- Gripping face of a bench vise jaw, renewed by a caretaker with a hex key when worn or sawn into.
- Two per vise, 8,000 a year, and the same plate must fit both jaws.
- Seat, from its ledge upwards: the jaw is 125 mm wide and its casting rises 15 mm above the ledge. The seat is cut 6 mm deep into one jaw and 4.5 mm into the other.
- Fixing: two M5 x 12 countersunk screws (ISO 10642), 75 mm apart about the middle, 8 mm above the ledge, in iron tapped 9.5 mm deep.
- Load: up to 12 kN square to the face; work must not slip down under filing or light blows.
- Saws and files will touch the face.

This face must bite, resist wear and keep its screw heads away from the saw. C45 hardens well enough and comes as flat bar, so the plate is sawn, serrated, drilled, hardened and then ground.

It is 125 x 16 x 9 mm. That stands 3 mm proud of one casting, 4.5 mm proud of the other and 1 mm above both, so work touches only hard steel. The lower edge rests on the ledge, which takes downward blows instead of the screws.

Two sets of V-grooves, 1 mm deep, 8 mm apart along the plate and 30° either side of its length, leave diamonds that hold in every direction. The grooves run out at the edges, so a cutter passes straight through.

The countersinks start 4.5 mm below the face. The heads then lie well under the grooves, and the 12 mm screws still have about 7.7 mm of thread in the iron. The holes are symmetrical, so one plate fits both jaws.

The part in FreeCAD (millimetres):

```python
"""Jaw plate. The origin is the middle of the gripping face: X runs along the jaw, Y up it and Z out towards the work. The ledge is at y = -8."""

import FreeCAD as App
import Part
from FreeCAD import Vector

JAW_W = 125
PLATE_T, PLATE_H = 9, 16
GROOVE_PITCH, GROOVE_ANGLE, GROOVE_DEPTH, GROOVES = 8, 30, 1, 20
PLATE_SCREWS, RECESS_D, RECESS_DEPTH = (-37.5, 37.5), 11.5, 4.5
M5_CLEAR = 5.5

x0 = -1.5 * PLATE_H
profile = Part.makePolygon([
    Vector(x0, 0, -GROOVE_DEPTH),
    Vector(x0, 2 * GROOVE_DEPTH, GROOVE_DEPTH),
    Vector(x0, -2 * GROOVE_DEPTH, GROOVE_DEPTH),
    Vector(x0, 0, -GROOVE_DEPTH),
])
groove = Part.Face(profile).extrude(Vector(3 * PLATE_H, 0, 0))

plate = Part.makeBox(JAW_W, PLATE_H, PLATE_T, Vector(-JAW_W / 2, -PLATE_H / 2, -PLATE_T))
for angle in (GROOVE_ANGLE, -GROOVE_ANGLE):
    slanted = groove.rotated(Vector(0, 0, 0), Vector(0, 0, 1), angle)
    for i in range(GROOVES):
        plate = plate.cut(slanted.translated(Vector((i - (GROOVES - 1) / 2) * GROOVE_PITCH, 0, 0)))

for x in PLATE_SCREWS:
    recess = Part.makeCylinder(RECESS_D / 2, RECESS_DEPTH, Vector(x, 0, -RECESS_DEPTH))
    # 90 degree countersink, as deep as its radius
    countersink = Part.makeCone(0, RECESS_D / 2, RECESS_D / 2, Vector(x, 0, -RECESS_DEPTH - RECESS_D / 2))
    hole = Part.makeCylinder(M5_CLEAR / 2, PLATE_T + 2, Vector(x, 0, -PLATE_T - 1))
    plate = plate.cut(recess).cut(countersink).cut(hole)

result = plate.removeSplitter()
Part.show(result)
```
